This cross wall ties together the two side plates of an unmanned helicopter's frame, just behind the gearbox. Its main job is to stop the plates from racking sideways under the rotor; allow 100 N sideways at the hub, 730 mm above ground. Stiffness matters more than strength, and every gram counts.

Datum: centreline, heights from the ground. The plates' inner faces are at Y ±40. Each has 4.5 mm holes for M4 screws at heights 262, 320, 376, 420 and 484. Gearbox blocks end 4.5 mm ahead of the wall's mid-plane.

A 40 mm tail boom passes through at height 450 and is pushed in from behind, with an M4 button head standing 2.2 mm proud on its top near the front end. A 5 mm fuel hose crosses at Y 0, height 280, and a thin cable at Y -14, height 298. A vent manifold stands on top, on two M3 screws at Y ±21. Make 30 a year.

To resist racking, the wall has to work as a shear panel between the plates, with a screw at every hole they offer. I mill it from 6061 plate, 8 mm thick, since that thickness is needed only where the M4 threads enter the edges.

Between the lower four screw heights, three pockets leave a 2 mm web with 4 mm rims and 9 mm ribs. All are cut from one side, so the other face stays flat. The top bay stays solid, because the boom's hole already takes a large part of it. That hole is 46 mm, which gives the bare tube 3 mm all round as it is pushed in, but the screw head on its top only 0.7 mm, so the hole can't be made smaller.

A 36 x 34 mm window in the lowest web passes hose and cable together. The edge threads are 10 mm deep, and the top edge has two M3 threads for the manifold. Anodising keeps the screwed faces free of paint, which would creep under the screws.

The part in build123d (millimetres):

```python
"""Rear bulkhead."""

import math
from build123d import *

def rect(u0, v0, u1, v1, radius=0):
    """The corners of a rectangle."""
    return [(u0, v0, radius), (u1, v0, radius), (u1, v1, radius), (u0, v1, radius)]


def grid(us, vs):
    return [(u, v) for u in us for v in vs]


def both(size):
    return -size, size


PITCH = {3: 0.5, 4: 0.7, 5: 0.8, 6: 1.0, 8: 1.25, 12: 1.75}
FRAME_Y = 40
BULKHEAD_T, BULKHEAD_WEB, BULKHEAD_RIB, BULKHEAD_RIM = 8, 2, 9, 4
REAR_RIBS = (262, 320, 376, 420, 484)
HOSE_WINDOW = rect(-24, 272, 12, 306, 10)
BOOM_WAY = 46
SIDE_THREAD = 10
BLOCK_T = 12
BOOM_Z = 450
VENT_SCREWS = grid([0], both(21))
AXES = {"X": Vector(1, 0, 0), "Y": Vector(0, 1, 0), "Z": Vector(0, 0, 1)}
CENTRE = [(0, 0)]


def across(axis, at):
    """The plane across an axis. Its sketch has (y, z) across X, (x, z) across Y and (x, y) across Z."""
    return {"X": Plane.YZ.offset(at), "Y": Plane.XZ.offset(-at), "Z": Plane.XY.offset(at)}[axis]


def outline(corners, plane=Plane.XY):
    """A face through corners (u, v), or (u, v, radius); a negative radius is a chamfer."""
    with BuildSketch(plane) as sketch:
        Polygon(*[c[:2] for c in corners], align=None)
        for u, v, radius in (c for c in corners if len(c) > 2 and c[2]):
            (fillet if radius > 0 else chamfer)(sketch.vertices().sort_by_distance((u, v, 0))[0], abs(radius))
    return sketch.sketch


def circles(d, spots=CENTRE):
    with BuildSketch() as sketch:
        with Locations(*spots):
            Circle(d / 2)
    return sketch.sketch


def pad(sketch, axis, a, b, mode=Mode.ADD):
    """Extrudes a sketch, or a list of corners, from a to b along an axis."""
    sketch = outline(sketch) if isinstance(sketch, list) else sketch
    return extrude(across(axis, a) * sketch, abs(b - a), AXES[axis] * math.copysign(1, b - a), mode=mode)


def pocket(sketch, axis, a, b):
    pad(sketch, axis, a, b, Mode.SUBTRACT)


def hole(d, axis, a, b, spots=CENTRE):
    pocket(circles(d, spots), axis, a, b)


def tapped(d, axis, a, b, spots=CENTRE):
    """A blind thread from a to b, drilled three pitches deeper."""
    hole(d, axis, a, b, spots)
    hole(d - PITCH[d], axis, b, b + math.copysign(3 * PITCH[d], b - a), spots)


def side_threads(spots):
    for side in (1, -1):
        tapped(4, "Y", side * FRAME_Y, side * (FRAME_Y - SIDE_THREAD), spots)


def bulkhead(ribs, bays):
    """A plate between the side frames, pocketed from +X in its lowest so many bays."""
    face, y = BULKHEAD_T / 2, FRAME_Y - BULKHEAD_RIM
    with BuildPart() as plate:
        pad(rect(-FRAME_Y, ribs[0] - BLOCK_T / 2, FRAME_Y, ribs[-1] + BLOCK_T / 2, 1), "X", -face, face)
        for low, high in zip(ribs, ribs[1:bays + 1]):
            pocket(rect(-y, low + BULKHEAD_RIB / 2, y, high - BULKHEAD_RIB / 2, 6.5), "X", BULKHEAD_WEB - face, face)
        side_threads(grid([0], ribs))
    return plate.part


top = REAR_RIBS[-1] + BLOCK_T / 2
with BuildPart() as plate:
    add(bulkhead(REAR_RIBS, len(REAR_RIBS) - 2))
    hole(BOOM_WAY, "X", *both(BULKHEAD_T), [(0, BOOM_Z)])
    pocket(HOSE_WINDOW, "X", *both(BULKHEAD_T))
    tapped(3, "Z", top, top - 6, VENT_SCREWS)

result = plate.part
```
